- Contact face under a battery robot. A charger's sprung pin rises and presses on it at every docking; 19 V, 1 A.
- Datum: middle of the opening in the robot's floor, on the floor's underside, z up.
- The floor is 2.4 mm thick, with an opening of 17.92 mm along x by 10 mm along y.
- A lower cover goes on afterwards. It has a recess of 20 x 19 mm (x by y), 0.5 mm deep, against the floor, and inside it a window of 19 x 15 mm.
- The pad must stay in place before the cover is on, and must not be pushed in by the pin.
- A lead of 1.3 mm is soldered on from above the floor.
- Wet floors and dust; the face must not tarnish.
- Needed: 100,000 a year.

The spring is in the charger, so this contact can be rigid. I stamp it from 0.46 mm brass strip, which conducts, bends and solders well, and nickel-plate it against tarnish.

The face is 18 mm long each way. Two tabs, 9.8 mm wide, are bent up at its ends and stand 18 mm apart over their outsides. In the 17.92 mm opening they grip by 0.08 mm, so the pad stays put while the cover goes on. Along y, tabs just as wide as the 10 mm opening would have no clearance, and a burr or a tight moulding would jam them. At 9.8 mm they have 0.1 mm free on each side.

Across the tabs the face is wider than the opening, by 4 mm on each side. Those wings rest against the floor's underside and take the pin's push. Their outer 1.5 mm lies behind the cover's edge, in the 0.5 mm recess, so the pad can't drop out either.

The tabs are 5 mm high and end 2.1 mm above the floor, where the lead is soldered. The bends have an inside radius of one thickness, so that the brass doesn't crack.

The part in FreeCAD (millimetres):

```python
"""Charging pad. Its contact face lies on z = 0, which is 0.46 below the floor's underside; two tabs stand up in the floor."""

import FreeCAD as App
import Part
from FreeCAD import Vector

PAD = 18
PAD_T = 0.46
PAD_LEG = 5
PAD_TAB = 9.8  # 0.2 less than the floor's opening, so that a burr doesn't jam it


def along_y(corners, y0, y1):
    """A polygon of (x, z) drawn from y0 to y1."""
    points = [Vector(x, y0, z) for x, z in corners]
    return Part.Face(Part.makePolygon(points + points[:1])).extrude(Vector(0, y1 - y0, 0))


t, x = PAD_T, PAD / 2

# The strip with its two tabs, rounded at the bends
contact = along_y([(-x, PAD_LEG), (-x, 0), (x, 0), (x, PAD_LEG), (x - t, PAD_LEG), (x - t, t), (t - x, t), (t - x, PAD_LEG)], -PAD_TAB / 2, PAD_TAB / 2)
for bend_x, bend_z, radius in ((x, 0, 2 * t), (x - t, t, t)):
    bends = [e for e in contact.Edges
             if abs(abs(e.CenterOfMass.x) - bend_x) < 1e-4 and abs(e.CenterOfMass.z - bend_z) < 1e-4]
    contact = contact.makeFillet(radius, bends)

# The contact plate, with rounded corners
length = PAD - 3
plate = Part.makeBox(length, PAD, t, Vector(-length / 2, -PAD / 2, 0))
plate = plate.makeFillet(1.5, [e for e in plate.Edges if abs(e.Length - t) < 1e-4])

result = contact.fuse(plate).removeSplitter()
Part.show(result)
```
